Each rotor of a toy quadcopter is driven by a small motor through one pair of gears. This is the large gear, on the rotor's shaft.

- Pinion: nylon, 9 teeth, module 0.4, 20°, profile shift +0.3; axis 14.2 mm away; it spans heights -5.7 to -2.5 mm from the body's joint plane.
- This gear's share of the backlash: 0.08 mm.
- Shaft: 1.97 mm, with a knurled seat of 2.03 mm up to height -3.9 and a head whose top is at -7.1.
- A bronze bush with a 4.6 mm flange ends at -3.0. It takes the rotor's lift, 0.38 N, from this gear; leave 0.1 mm.
- Up to 8.5 mN m at 4,350 rpm, without grease.
- Air for the motor flows past it. Low mass.
- Yearly need: 400,000.

The centres fix the teeth: 2 x 14.2 / 0.4 - 9 = 62, with a shift of -0.3 to match the pinion. The tooth force is only 8.5 / 12.4 = 0.69 N, so 2 mm of face is enough, and it lies wholly within the pinion's length.

I mould it in acetal, which runs dry against nylon and against bronze. Teeth this fine come straight from the mould, with no cutting.

The hub is longer than the rim, from -7.1 to -3.1. That gives the press fit length and brings its top face to the bush, where it carries the lift. The bore is 1.97 mm, so the gear passes the shaft's ground part and grips the seat with 0.06 mm. Round it, 1.1 mm of wall holds the press.

Between hub and rim a web of 0.85 mm is left, with five 6.8 mm holes that save mass and let air through.

The model, in FreeCAD:

```python
"""Main gear."""

import math
import FreeCAD as App
import Part
from FreeCAD import Vector

MODULE = 0.4
GEAR_TEETH = 62
SHIFT = 0.3
GEAR_LASH = 0.08
GEAR_Z, GEAR_WEB, GEAR_RIM_R, GEAR_HUB_R, GEAR_HUB_Z = (-5.5, -3.5), 0.85, 10.9, 2.1, (-7.1, -3.1)
GEAR_HOLES, GEAR_HOLE_R, GEAR_HOLE_AT = 5, 3.4, 7
BORE = 2
SHAFT_PLAY = 0.03
SHAFT_D = BORE - SHAFT_PLAY
SHAFT_STOCK, GEAR_PRESS = 0.03, 0.06  # the gear's seat is not ground, and keeps this stock a side; the gear is so tight on it
GEAR_SEAT_D = SHAFT_D + 2 * SHAFT_STOCK


def steps(a, b, count):
    return [a + (b - a) * k / count for k in range(count + 1)]


def polar(r, angle, z=0):
    return Vector(r * math.cos(math.radians(angle)), r * math.sin(math.radians(angle)), z)


def teeth(count, shift, lash):
    """The outline of a spur gear with a tooth on +x; the tips are stubbed to keep a land."""
    pitch, angle = MODULE * count / 2, math.radians(20)
    base, tip, root = pitch * math.cos(angle), pitch + MODULE * (0.9 + shift), pitch - MODULE * (1.25 - shift)
    involute = lambda r: math.tan(a := math.acos(min(base / r, 1))) - a
    thick = MODULE * (math.pi / 2 + 2 * shift * math.tan(angle)) - lash
    half = lambda r: math.degrees(thick / (2 * pitch) + involute(pitch) - involute(r))
    flank = [(r, half(r)) for r in steps(root, tip, 2)]
    edges = []
    for a in steps(0, 360, count)[:-1]:
        rise = [polar(r, a - h) for r, h in flank]
        fall = [polar(r, a + h) for r, h in reversed(flank)]
        edges += [
            Part.Arc(*rise).toShape(),
            Part.LineSegment(rise[-1], fall[0]).toShape(),
            Part.Arc(*fall).toShape(),
            Part.LineSegment(fall[-1], polar(root, a + 360 / count - half(root))).toShape(),
        ]
    return Part.Face(Part.Wire(edges))


def bore(d, low, high):
    """A hole with a lead-in at each end."""
    lead = min(0.3, d / 5)
    bottom = Part.makeCone(d / 2 + lead, d / 2, lead, Vector(0, 0, low))
    middle = Part.makeCylinder(d / 2, high - low - 2 * lead, Vector(0, 0, low + lead))
    top = Part.makeCone(d / 2, d / 2 + lead, lead, Vector(0, 0, high - lead))
    return bottom.multiFuse([middle, top]).removeSplitter()


outline = teeth(GEAR_TEETH, -SHIFT, GEAR_LASH).translated(Vector(0, 0, GEAR_Z[0]))
gear = outline.extrude(Vector(0, 0, GEAR_Z[1] - GEAR_Z[0]))
gear = gear.cut(Part.makeCylinder(GEAR_RIM_R, 2, Vector(0, 0, GEAR_Z[0] + GEAR_WEB)))
hub = Part.makeCylinder(GEAR_HUB_R, GEAR_HUB_Z[1] - GEAR_HUB_Z[0], Vector(0, 0, GEAR_HUB_Z[0]))
gear = gear.fuse(hub).removeSplitter()
for a in steps(0, 360, GEAR_HOLES)[:-1]:
    at = polar(GEAR_HOLE_AT, a, GEAR_HUB_Z[0])
    gear = gear.cut(Part.makeCylinder(GEAR_HOLE_R, GEAR_HUB_Z[1] - GEAR_HUB_Z[0], at))
gear = gear.cut(bore(GEAR_SEAT_D - GEAR_PRESS, *GEAR_HUB_Z))

result = gear
Part.show(result)
```
